Datum: the ball screw's axis at the carriage's middle; x across, y along, z up.

- Job: carries the thrust of a ball nut, 882 N either way, into the carriage above it.
- Nut: 28 mm body, reaching 35 mm past its flange's seat. The flange has six M5 clearance holes on a 38 mm circle, at 0, 45, 135, 180, 225 and 315°. The nut must be free to find its own centre by about 0.2 mm before it is locked.
- Carriage: two feet with undersides at z = 7 and inner sides at x = ±26. They have M5 threads, 7.5 mm deep, at (±32, ±9.5) and 4 mm dowels at (±32, 0). The seat is 34 mm long.
- Room: rails' inner sides at x = ±38, floor at z = −25, a ledge of the base beside each rail, in to x = ±33 and up to z = −14, a fixed cover overhead, from z = 16 up, of 25.5 mm inner radius.
- Quantity: 1,000 a year, indoors, lightly greased.

The room is tight and the thrust reverses, so I want stiffness in a small section. Steel has three times the stiffness of aluminium. Between the 28.5 mm bore and the M5 threads only 19 − 2.5 − 14.25 = 2.25 mm of wall remains, another reason for steel. A free-cutting grade mills and taps easily, and blackening is enough indoors.

The bore gives the nut 0.25 mm all round to centre itself before its screws are tightened. The body is 30 mm long, inside the 34 mm seat, and ±24 mm wide where it rises between the feet. Its upper corners are cut off to pass under the cover.

Two wings, 13 mm thick, reach out to ±37 mm, 1 mm short of the rails. Four M5 screws go up through them, and two reamed holes slide over the dowels. Below the wings the body narrows to ±22 mm, which leaves room for the screw heads. The profile is constant along the screw, so it is milled from bar in three set-ups.

The model, in FreeCAD:

```python
"""Nut bracket. Here z = 0 lies 35 mm below the brief's datum, the ball screw's axis."""

import math
import FreeCAD as App
import Part
from FreeCAD import Vector

AXIS_Z = 35  # the ball screw's axis
PITCH = {3: 0.5, 4: 0.7, 5: 0.8, 6: 1.0}
CLEAR = {3: 3.4, 4: 4.5, 5: 5.5, 6: 6.6}
CAP_HEAD = {2.5: (4.5, 2.5, 2), 3: (5.5, 3, 2.5), 4: (7, 4, 3), 5: (8.5, 5, 4)}
DRILL_POINT = 140
MOUTH = 0.3  # chamfer on tapped and reamed holes
LEAD_IN = 0.5  # chamfer on seats and spigots
NUT_THREAD = 11.5
DOWEL_SLIP = 4.02
RAIL_Z = 18
BLOCK_H = 24
BLOCK_TOP = RAIL_Z + BLOCK_H
CORNER_R = 0.5  # on the wings' lower outer edges
NUT_PCD = 38
NUT_ANGLES = (0, 45, 135, 180, 225, 315)
BRACKET_L, BRACKET_BORE, BRACKET_WING_X, BRACKET_WING_T = 30, 28.5, 37, 13
BRACKET_X, BRACKET_BOTTOM, BRACKET_TOP, BRACKET_CHAMFER = 24, 14, 53, 7
BRACKET_SCREW = (32, 9.5)
MILL_R = 5.5  # inside corners that a 10 mm cutter leaves


def paired(*points):
    """Each (x, other) on both sides of the centre plane."""
    return [(side * x, other) for x, other in points for side in (-1, 1)]


def quartered(*points):
    """Each (x, y) in all four quarters."""
    return [(x, end * y) for x, y in paired(*points) for end in (-1, 1)]


def bolt_circle(diameter, angles, height=0):
    return [(diameter / 2 * math.cos(math.radians(a)), height + diameter / 2 * math.sin(math.radians(a))) for a in angles]


BRACKET_DOWELS = paired((BRACKET_SCREW[0], 0))
NUT_SCREWS = bolt_circle(NUT_PCD, NUT_ANGLES, AXIS_Z)


def symmetric(half):
    return half + [(-x, *rest) for x, *rest in reversed(half)]


def rounded(corners, y=0):
    """A polygon square to the travel at y; a corner's third number is its radius."""
    points = [Vector(c[0], y, c[1]) for c in corners]
    bends = []  # start, middle and end of each corner's arc, or the sharp corner alone
    for i, corner in enumerate(corners):
        p = points[i]
        if len(corner) < 3:
            bends.append([p])
            continue
        r = corner[2]
        u = (points[i - 1] - p).normalize()
        v = (points[(i + 1) % len(points)] - p).normalize()
        half = u.getAngle(v) / 2
        setback = r / math.tan(half)
        middle = p + (u + v).normalize() * (r / math.sin(half) - r)
        bends.append([p + u * setback, middle, p + v * setback])
    edges = []
    for i, bend in enumerate(bends):
        edges.append(Part.LineSegment(bends[i - 1][-1], bend[0]).toShape())
        if len(bend) == 3:
            edges.append(Part.Arc(*bend).toShape())
    return Part.Face(Part.Wire(edges))


def turned(profile):
    """A solid of revolution about z from its (radius, z) corners."""
    points = [Vector(r, 0, z) for r, z in profile]
    face = Part.Face(Part.makePolygon(points + points[:1]))
    return face.revolve(Vector(0, 0, 0), Vector(0, 0, 1), 360)


def point_length(d):
    return d / 2 / math.tan(math.radians(DRILL_POINT / 2))


def drill_depth(d, thread):
    return thread + 3 * PITCH[d]


def tapped(d, thread):
    """A tapped hole, with its chamfer and the tap drill's end, down from the origin."""
    core, deep = d - PITCH[d], drill_depth(d, thread)
    end = [(core / 2, -thread), (core / 2, -deep), (0, -deep - point_length(core))]
    return turned([(0, 0), (d / 2 + MOUTH, 0), (d / 2, -MOUTH), (d / 2, -thread), *end])


def bored(d, deep, lead_in=MOUTH):
    """A through or flat-bottomed seat with its lead-in, down from the origin."""
    return turned([(0, 0), (d / 2 + lead_in, 0), (d / 2, -lead_in), (d / 2, -deep), (0, -deep)])


def from_front(tool, x, z):
    """The tool, cutting along +Y from the bracket's front face."""
    place = App.Placement(Vector(x, -BRACKET_L / 2, z), App.Rotation(Vector(1, 0, 0), 90))
    return tool.transformed(place.toMatrix())


def bracket_outline(y):
    wing_z, waist = BLOCK_TOP - BRACKET_WING_T, BRACKET_SCREW[0] - CAP_HEAD[5][0] / 2 - MILL_R - 0.25
    return rounded(symmetric([
        (waist, BRACKET_BOTTOM, 4), (waist, wing_z, MILL_R), (BRACKET_WING_X, wing_z, CORNER_R), (BRACKET_WING_X, BLOCK_TOP), (BRACKET_X, BLOCK_TOP),
        (BRACKET_X, BRACKET_TOP - BRACKET_CHAMFER + 1), (BRACKET_X - BRACKET_CHAMFER - 1, BRACKET_TOP),
    ]), y)


bracket = bracket_outline(-BRACKET_L / 2).extrude(Vector(0, BRACKET_L, 0))

holes = [from_front(bored(BRACKET_BORE, BRACKET_L, LEAD_IN), 0, AXIS_Z)]  # the nut is aligned in this bore, then locked
for x, z in NUT_SCREWS:
    holes.append(from_front(tapped(5, NUT_THREAD), x, z))
for x, y in quartered(BRACKET_SCREW):
    holes.append(Part.makeCylinder(CLEAR[5] / 2, BRACKET_WING_T + 2, Vector(x, y, BLOCK_TOP - BRACKET_WING_T - 1)))
for x, y in BRACKET_DOWELS:
    holes.append(bored(DOWEL_SLIP, BRACKET_WING_T).translated(Vector(x, y, BLOCK_TOP)))

result = bracket.cut(holes)
Part.show(result)
```
